Two 6001 ball bearings inside a plastic wheel need a distance piece between their inner rings.

The facing sides of the rings are to be 8 mm apart. The rings have a 12 mm bore with 0.3 mm chamfers; inner and outer ring meet at 17.1 mm diameter, and the piece must not touch the outer ring or the seal. It slips over a fixed axle of 11.98 mm. Around it, the wheel's bore is 24 mm.

Nuts on the axle clamp the whole stack with about 15 kN, and all of it passes through this piece. It does not turn. The bearings keep most water out. We need 300 a year.

This is a short column under 15 kN, so what counts is the end area that fits between the axle and the seals. An outside diameter of 16.5 mm stays 0.3 mm clear of the line where the rings meet. A 12.2 mm bore slips over the axle.

After the 0.2 mm edge breaks and the ring's own chamfer, about 79 mm² of each end face bears. That is 190 MPa, below the yield of 6061-T6 at about 275, so aluminium will do and steel is not needed. A soft grade or a plastic would creep and let the nuts go slack.

The length is 8 mm, with both faces square, since they set the bearings' spacing. Turning from bar makes bore, outside and faces, and tumbling clears the burrs.

The part in build123d (millimetres):

```python
"""Idler sleeve."""

from math import hypot
from build123d import *

EDGE_BREAK = 0.2
WHEEL_W = 32
B6001 = (12, 28, 8, 17.1)
SLEEVE_PLAY = 0.2
IDLER_DISH = 4
IDLER_HUB = WHEEL_W / 2 - IDLER_DISH
IDLER_AXLE_D = B6001[0]
IDLER_COLLAR_D = 16.5


def contour(corners):
    """A turned contour as (diameter, z) points, from low z to high; a third number chamfers that corner, at an end against the end face."""
    points = []
    for k, (d, z, *size) in enumerate(corners):
        if not size:
            points.append((d, z))
            continue
        for d2, z2 in (corners[k - 1][:2] if k else (d - 1, z), corners[k + 1][:2] if k < len(corners) - 1 else (d - 1, z)):
            run = hypot((d2 - d) / 2, z2 - z)
            points.append((d + (d2 - d) * size[0] / run, z + (z2 - z) * abs(size[0]) / run))
    return points


def bore(corners):
    """As contour, for a bore: chamfers at its ends open outward."""
    return contour([(*c[:2], -c[2]) if len(c) == 3 and k in (0, len(corners) - 1) else c for k, c in enumerate(corners)])


def section(outside, inside=None):
    """The half section between an outer contour and a bore, to revolve about Z."""
    inside = inside or [(0, outside[0][1]), (0, outside[-1][1])]
    with BuildSketch() as sketch:
        Polygon(*[(d / 2, z) for d, z in outside + inside[::-1]], align=None)
    return Plane.XZ * sketch.sketch


def tube_contours(d, hole, length, flange=None):
    """A sleeve; flange gives the diameter and thickness of a wider foot at its low end."""
    low, high = -length / 2, length / 2
    foot = [(flange[0], low, EDGE_BREAK), (flange[0], low + flange[1], EDGE_BREAK), (d, low + flange[1])] if flange else [(d, low, EDGE_BREAK)]
    return contour([*foot, (d, high, EDGE_BREAK)]), bore([(hole + SLEEVE_PLAY, low, EDGE_BREAK), (hole + SLEEVE_PLAY, high, EDGE_BREAK)])


IDLER_SLEEVE = tube_contours(IDLER_COLLAR_D, IDLER_AXLE_D, 2 * (IDLER_HUB - B6001[2]))


def revolved(outside, inside=None):
    with BuildPart() as piece:
        revolve(section(outside, inside), Axis.Z)
    return piece.part


result = revolved(*IDLER_SLEEVE)
```
